- Keeps a spreader's wheel away from its frame, on a 16 mm steel axle that turns.
- Datum: the outer face of the axle bushing's flange, 30 mm across.
- The wheel's hub ends 11 mm outward from there, in a flat ring of 16.5 mm bore and 22 mm outside.
- At most 1 mm of those 11 may be left as play, but the wheel must never bind, wet or dry.
- Side thrust, when the full machine slides sideways on its tyres: 560 N, at up to 80 rpm.
- Splashed with water, salt and grit; no one will oil it.
- 40,000 a year, the same on both sides.

This is a plain ring that must slide on metal without oil, so I mould it in nylon (PA6). The thrust is mild for it as plain pressure: 560 N on the hub's ring, about 166 mm², is 3.4 MPa. As rubbing it is not: at 80 rpm the ring's middle, 19.25 mm across, slides at 0.08 m/s, and 3.4 MPa × 0.08 m/s is 0.27 MPa·m/s, where dry nylon bears about 0.1 in steady running. I accept that because the machine slides sideways only for moments; under a lasting side thrust of this size the ring would overheat and wear fast.

The length is 10.2 mm, which leaves 0.8 mm of float in the 11 mm gap. Soaked nylon can grow by up to about 3%, or 0.3 mm here, so the wheel still runs free.

The bore is 16.5 mm at its narrow end, loose enough on the 16 mm axle to swell without gripping. It opens by 0.1 mm on the radius toward the other end, as draft for the core pin. The outside, 23 mm, covers the hub's end and stays inside the bushing's flange.

The model, in FreeCAD:

```python
"""Wheel spacer."""

import FreeCAD as App
import Part
from FreeCAD import Vector
from math import radians, tan

WHEEL_X = 256
DRAFT = 0.6
TUBE_WALL = 2
ARM_X = 175
HUB_BORE = 16.5
END_PLAY = 0.8
BUSH_FLANGE = 3
HUB_IN = 65
HUB_R = 11.5
FLAT_X = ARM_X + TUBE_WALL
HUB_X = WHEEL_X - HUB_IN


def flare(length):
    return abs(length) * tan(radians(DRAFT))


SPACER_L = HUB_X - END_PLAY - FLAT_X - BUSH_FLANGE

bore = HUB_BORE / 2

body = Part.makeCone(HUB_R, HUB_R - 0.2, SPACER_L)
result = body.cut(Part.makeCone(bore + flare(SPACER_L), bore, SPACER_L))
Part.show(result)
```
